Each side of a bench-top dry cabinet needs a wall through which the contents can be seen. It fills the space between floor and top panel, 497 mm, and between front and rear frames, 276.8 mm, and must seal on all four edges. Measured from its lower front corner, four shelf studs with spigots 6 mm across and 4.5 mm long sit 7.8 mm back, at heights of 65, 165, 265 and 365 mm; the spigots may not stand out of the outer face. M2.5 screws into an outside post pass 249.8 mm back, at 166, 266, 366 and 490 mm. One stud may bear 40 N, 8.5 mm from the wall. The wall is wiped with water and neutral detergent, and 2,000 are needed a year.

A clear wall that seals on four edges and meets only water and detergent can be acrylic sheet, solvent-cemented to its neighbours. Sheet 5 mm thick takes the 4.5 mm spigots with 0.5 mm to spare, so nothing stands out of the outer face.

The panel is flat, so it is routed to 276.8 × 497 mm, holes included. Routing leaves square edges with little stress; a laser's heated edge tends to craze when solvent cement touches it.

The stud holes are 6.1 mm, a close fit that leaves a thin film of cement. Their edges stay 4.7 mm from the front edge, which is itself cemented to the frame. The post's screws pass through 3 mm holes, so the thread grips only the post and does not strain the acrylic.

The part in CadQuery (millimetres):

```python
"""Side panel."""

import cadquery as cq

DEPTH = 300
WALL = 3
DOOR_T = 14
DOOR_GAP = 3.2
FRONT_Y = DOOR_T + DOOR_GAP
PANEL_T = 5
FLOOR_Z, CEILING_Z = 140, 637
PANEL_Y = FRONT_Y + WALL
PANEL_L, PANEL_H = DEPTH - WALL - PANEL_Y, CEILING_Z - FLOOR_Z
POST_Y = 270
POST_SCREW_ZS = (306, 406, 506, 630)
POST_THREAD = 2.5
STUD_HOLE = 6.1
STUD_ZS = (205, 305, 405, 505)
FRONT_STUD_Y = 28

result = (
    cq.Workplane("XY")
    .rect(PANEL_L, PANEL_H, centered=False)
    .pushPoints([(FRONT_STUD_Y - PANEL_Y, z - FLOOR_Z) for z in STUD_ZS])
    .circle(STUD_HOLE / 2)
    .pushPoints([(POST_Y - PANEL_Y, z - FLOOR_Z) for z in POST_SCREW_ZS])
    .circle(POST_THREAD / 2 + 0.25)
    .extrude(PANEL_T)
)
```
